- One of two upright rods, 336 apart, on which a tractor's sprung wheel slides.
- Datum: the floor of the rod's seat in the wheel carrier. A split clamp of 50 bore grips it from 0 to 98.
- It slides in two greased bushes of 50 bore, at mid stroke from 156 to 196 and from 393 to 433. Travel is 30 each way. A wiper sits just below the lower bush.
- With the wheel right up, a plug stands 465 above the seat's floor.
- The spacing of the two guides may differ slightly between clamps and bushes.
- Load: up to 1.7 kN m of bending at the lower bush.
- Mud, grit and water.
- 480 a year.

Both ends of the stroke fix the length. With the wheel right down, the upper bush's top is 463 from the seat; a shorter rod would leave the bush partly empty. With the wheel right up, the plug is at 465. So the rod is 463 long.

A solid bar of 49.85 sees 1.7 × 10⁶ / 12,160 = 140 MPa, little for hardened shafting. The 0.15 under the bore is deliberate: it takes up the error in the guides' spacing, which would otherwise jam the slide. The split clamp closes over the same gap.

Grit under the wiper would score soft steel, so the rod is hardened shafting, ground and hard-chromed, which also keeps rust off. Each end has a 1.5 chamfer to pass the wiper's lip and the bushes unharmed. There are no grooves or threads to weaken it.

The part in CadQuery (millimetres):

```python
"""Guide rod."""

import cadquery as cq

ROD_D = 50
ROD_PLAY = 0.15
ROD_L = 463

diameter = ROD_D - ROD_PLAY
length = ROD_L

result = cq.Workplane("XY").circle(diameter / 2).extrude(length).faces("<Z or >Z").chamfer(1.5)
```
